A brittle drive stack must never be pulled, so a spring has to keep 35 N on its push rod. Datum: where the rod's axis crosses the inner face of the end post; outward and up are positive, mm. The post is 1.25 thick and rises 1.9 above the axis. Its top edges have a 0.15 chamfer. A 2.5 bore runs through it, and in this the 1.5 rod ends in a domed cap of radius 2, 2.46 across, with its tip at 1.66. Available room: 0.55 inside the post's inner face, 1.9 outward from that face, 2.8 up, 1.1 down, and 1.9 to each side of the axis. The spring goes on and comes off from above, by hand tools, whenever the stage is opened. It must not push the rod sideways. Fast strokes of 5 µm, lab air. We need 400 a year.

A U dropped over the post and the cap closes the force within 2.3 mm of length. One leg pulls on the post's inner face, the other pushes the cap.

Both legs have a 1.8 mm keyhole on the rod's axis with a 1.6 mm throat below. The throat passes the 1.5 mm rod. On the outer leg the hole settles on the dome, which centres it and keeps it from riding up.

The strip is 0.4 mm thick and 3.6 mm wide. On the cap the legs stand 1.45 mm apart; they are cut 0.14 mm closer, and that spread gives the 35 N. The back sits 2.4 mm above the axis at mid-thickness, so it bends under 84 N mm. On a section modulus of 0.096 mm³ that is about 875 MPa in the straight back. On the inside of the bends, at a radius of 0.45 mm, the curvature raises it to about 1100 MPa, which calls for 420 steel hardened to 50 HRC; that yields at about 1400 MPa.

A bent strip wouldn't hold the free gap of 1.31 mm, which has only 0.06 mm to spare over the post. The force doesn't hang on that gap: a 35 N weight on the stack's end plug spreads the spring while the plug is glued. The spring is wire-cut after hardening, keyholes first, then the U in its free shape.

The model, in CadQuery:

```python
"""Preload spring, in its free shape.

The rod's axis lies along Y at z = 2.7, y = 0 is midway between the legs, and up is +Z.
"""

import cadquery as cq
from math import sqrt

LENGTH = 22
END = LENGTH / 2
DRIVE_Z = 2.7
PLUG_PROUD = 0.1
PLUG_FLOOR = 0.9
STACK_L = 4
SEAT_L = 1.1
CONE_D = 1.5
ROD_D = 1.5
ROD_L = 15.5
ROD_NOSE = 0.65
BUSH_L = 1.5
BUSH_SOCKET = 0.8
DOME_R = 2
PLUG_X = -END - PLUG_PROUD
STACK_X = PLUG_X + PLUG_FLOOR
SEAT_X = STACK_X + STACK_L
ROD_X = SEAT_X + SEAT_L - CONE_D / 2 + ROD_D / sqrt(2) - ROD_NOSE
BUSH_X = ROD_X + ROD_L - BUSH_SOCKET
POST_X = 9.1
CLIP_W, CLIP_T, CLIP_R, CLIP_FOOT, CLIP_TOP, CLIP_PRELOAD = 3.6, 0.4, 0.45, 1.8, 5.3, 0.14
KEYHOLE_D, THROAT_W = 1.8, 1.6
CLIP_GAP = BUSH_X + BUSH_L - DOME_R + sqrt(DOME_R ** 2 - KEYHOLE_D ** 2 / 4) - POST_X - CLIP_PRELOAD


def arch(width, top, radius):
    """A block from the clip's foot to this height, with its top edges rounded."""
    return (
        cq.Workplane("XY", origin=(0, 0, CLIP_FOOT))
        .box(CLIP_W, width, top - CLIP_FOOT, centered=(True, True, False))
        .edges("|X and >Z")
        .fillet(radius)
    )


spring = arch(CLIP_GAP + 2 * CLIP_T, CLIP_TOP, CLIP_R + CLIP_T).cut(
    arch(CLIP_GAP, CLIP_TOP - CLIP_T, CLIP_R)
)

throat = (
    cq.Workplane("XZ")
    .center(0, DRIVE_Z / 2)
    .rect(THROAT_W, DRIVE_Z)
    .extrude(CLIP_GAP, both=True)
)
keyhole = (
    cq.Workplane("XZ")
    .center(0, DRIVE_Z)
    .circle(KEYHOLE_D / 2)
    .extrude(CLIP_GAP, both=True)
)

result = spring.cut(throat).cut(keyhole)
```
